A 45,000 rpm pump spindle needs a carrier for its two bearings that damps vibration. Heights are in mm from the carrier's lower end.
- Base: 40 bore, 72.1 between ledge and cap. Room air enters at 8.5, purge gas at 43; they must stay apart.
- Bearings: 28 × 8, lower at 5 to 13, upper at 51 to 59. The lower one slides under a 40 N wave spring, 25.6 across, 1.4 high, above it.
- Over the upper bearing: purge ring, 9 high, taking gas at 61.5, then a 28 × 1.2 circlip.
- Shaft spacer between bearings: 16 across.
- The rotor may lift 0.2 against the spring; air can lift it with 1.5 kN.
- Tilt: at most 0.7 at the rotor's top (170) and 0.3 at the armature's foot (−34).
- Bearing heat must reach the base.
- 10,000 hours; 1,000 a year.

Damping comes from three O-rings of 3 mm cord, at 3, 36.5 and 67 mm, squeezed by 23%. They also part room air from purge gas. The sleeve is 39.8 mm across, so it has 0.1 mm of room all round. Fully tilted, it moves the rotor's top by 0.1/35 × 135 = 0.39 mm and the armature's foot by 0.20, both within the limits. Air in so thin a gap also carries heat, about 0.026 × π × 0.04 × 0.025/0.0001 = 0.8 W/K.

The upper bearing sits on a shoulder. Above the lower one, a step leaves 0.2 mm of lift and then stops the bearing; 1.5 kN on its 59 mm² is about 25 MPa. The spring sits in a 26 mm recess beyond.

A shallow groove outside, from 40.5 to 63.5 mm, leads purge gas up to four 2 mm holes.

The lower bearing must keep sliding for 10,000 hours, so the sleeve is stainless 420, turned, drilled, hardened to 48 HRC and ground, with seats of 28.01 mm.

The part in build123d (millimetres):

```python
"""Bearing sleeve, its lower end at z = 0. Names ending in _Z are heights over the pump's floor, 47 below that end."""

from build123d import *

EDGE = 0.4  # broken edges
GLAND = {1.5: (1.15, 2), 2: (1.5, 2.6), 3: (2.3, 4)}
SPINDLE_BORE = 40
BEARING_D = 28
BEARING_W = 8
LOWER_BEARING_Z, UPPER_BEARING_Z = 52, 98
SPRING_BORE = 26
SPRING_H = 1.4
LIFT = 0.2  # the rotor rises no further against the spring: less than the gap to the stators
SLEEVE_D = 39.8  # the air in the narrow gap round it passes the bearings' heat; the gap closes before armature or blades rub
SLEEVE_WAIST = 21
SLEEVE_Z = 47
SLEEVE_H = 72
GALLERY_D, GALLERY_Z, GALLERY_H = 38, 99, 23  # leads the purge gas round the sleeve
DAMPER_Z = (50, 83.5, 114)
PURGE_HOLES, PURGE_HOLE_D, PURGE_HOLE_Z = 4, 2, 108.5
PURGE_RING_Z = UPPER_BEARING_Z + BEARING_W
PURGE_RING_H = 9
CIRCLIP_Z = PURGE_RING_Z + PURGE_RING_H
CIRCLIP_GROOVE_D = 29.4
CIRCLIP_GROOVE_W = 1.3
GRIND = 0.01  # over the nominal size in the sleeve's ground seats
DOWN = (Align.CENTER, Align.CENTER, Align.MAX)


def outline(*corners):
    """Half section of a turned piece through (radius, height) corners; a third number chamfers the corner."""
    points = []
    for before, (r, z, *cut), after in zip(corners[-1:] + corners, corners, corners[1:] + corners):
        here = Vector(r, z)
        points += [here + (Vector(*other[:2]) - here).normalized() * cut[0] for other in (before, after)] if cut else [here]
    area = sum(a.cross(b).Z for a, b in zip(points, points[1:] + points))
    Polygon(*(points if area > 0 else points[::-1]), align=None)


def groove(inner_d, outer_d, z, width):
    """A groove in a half section, centred on z."""
    with Locations(((inner_d + outer_d) / 4, z)):
        Rectangle((outer_d - inner_d) / 2, width, mode=Mode.SUBTRACT)


def sink(*steps):
    """A hole of (diameter, depth) steps, down from each current location."""
    for d, depth in steps:
        Cylinder(d / 2, depth, align=DOWN, mode=Mode.SUBTRACT)


def radial(angle, z, r, offset=0):
    """A place on the body's side: its z points outward and its y up."""
    return Rot(0, 0, angle) * Pos(r, offset, z) * Rot(90, 90, 0)


def cross_holes(count, z, d, first=0):
    return [radial(first + 360 * k / count, z, d / 2) for k in range(count)]


SLEEVE_HOLES = cross_holes(PURGE_HOLES, PURGE_HOLE_Z - SLEEVE_Z, GALLERY_D, 45)

lower, upper = LOWER_BEARING_Z + BEARING_W - SLEEVE_Z, UPPER_BEARING_Z - SLEEVE_Z
seat = (BEARING_D + GRIND) / 2
with BuildPart() as sleeve:
    with BuildSketch(Plane.XZ):
        outline((seat, 0, EDGE), (SLEEVE_D / 2, 0, EDGE), (SLEEVE_D / 2, SLEEVE_H, EDGE), (seat, SLEEVE_H, EDGE), (seat, upper),
                (SLEEVE_WAIST / 2, upper), (SLEEVE_WAIST / 2, lower + SPRING_H), (SPRING_BORE / 2, lower + SPRING_H), (SPRING_BORE / 2, lower + LIFT), (seat, lower + LIFT))
        groove(GALLERY_D, SLEEVE_D, GALLERY_Z - SLEEVE_Z, GALLERY_H)
        for z in DAMPER_Z:
            groove(SPINDLE_BORE - 2 * GLAND[3][0], SLEEVE_D, z - SLEEVE_Z, GLAND[3][1])
        groove(BEARING_D, CIRCLIP_GROOVE_D, CIRCLIP_Z - SLEEVE_Z + CIRCLIP_GROOVE_W / 2, CIRCLIP_GROOVE_W)
    revolve(axis=Axis.Z)
    with Locations(*SLEEVE_HOLES):
        sink((PURGE_HOLE_D, 6))

result = sleeve.part
```
